- Fixed sealing plate of a six-way selector valve in a syringe pump, between a plastic valve head and a turning glass rotor.
- Datum: valve axis and the floor of the head's recess.
- Head: recess 14.1 x 12.1 mm with 3.55 mm corner radii, inside a rim 1.5 mm high. Seven 1.2 mm passages open in its floor: one on the axis, six at 3.32 mm radius, 60° apart, the first along the recess's long side. An O-ring, 2.7 mm outside, surrounds each.
- Rotor: a polished land 9.6 mm across presses on the plate with 140 N and drags it round with 90 N mm. The rotor's body is 16.8 mm across and lies 0.3 mm behind the land, so it must clear the rim.
- Liquids: water, ethanol and dilute bleach, up to 7 bar, 5 to 55 °C. They must not corrode or swell the plate.
- 1,500 a year.

The rotor rubs on this face at every change of port, and the face must stay flat to seal. I make it of quartz glass, ground and polished, which also withstands the three liquids.

A round plate would turn with the rotor. This one is oblong, 14 x 12 mm, with 0.05 mm of room on each side in the recess, so its flats take the 90 N mm. It can go in turned by half a turn or upside down, and the seven holes still meet the passages.

The blank is cut 0.3 mm over on each side with 6 mm corners, and only the four flats are ground to size. The corners stay as cut, because they are rounder than the recess's and do not touch it. Even the narrow way, 1.2 mm of glass remains outside the rotor's land.

At 2.5 mm thick the plate stands 1 mm above the rim, which keeps the rotor's body clear. The holes are 1.2 mm, like the passages.

The model, in CadQuery:

```python
"""Stator."""

import math
import cadquery as cq

HEAD_T = 15.5
FACE_D = 20
SLOPE = 30
PORTS = 6
PORT_R = 13
PORT_DEPTH = 6.5
PASSAGE = 1.2
PORT_H = HEAD_T - (PORT_R - FACE_D / 2) * math.tan(math.radians(SLOPE))
STATOR_SIZE = (14, 12)
STATOR_T = 2.5
STATOR_CUT, STATOR_CORNER = (14.6, 12.6), 6  # its four flats are ground to size; the corners stay as cut, clear of the head's
GLAND_H = 0.48
PASSAGE_SLOPE = 40  # steeper than the ports, for a small sealing face
FLOOR_R, FLOOR_H = PORT_R - PORT_DEPTH * math.sin(math.radians(SLOPE)), PORT_H - PORT_DEPTH * math.cos(math.radians(SLOPE))
PASSAGE_R = FLOOR_R - (FLOOR_H - GLAND_H) * math.tan(math.radians(PASSAGE_SLOPE))


stator = (
    cq.Workplane("XY")
    .rect(*STATOR_CUT)
    .extrude(STATOR_T)
    .edges("|Z")
    .fillet(STATOR_CORNER)
    .intersect(cq.Workplane("XY").rect(*STATOR_SIZE).extrude(STATOR_T))
    .faces(">Z")
    .workplane()
    .hole(PASSAGE)
    .faces(">Z")
    .workplane()
    .polarArray(PASSAGE_R, 0, 360, PORTS)
    .hole(PASSAGE)
)

result = stator
```
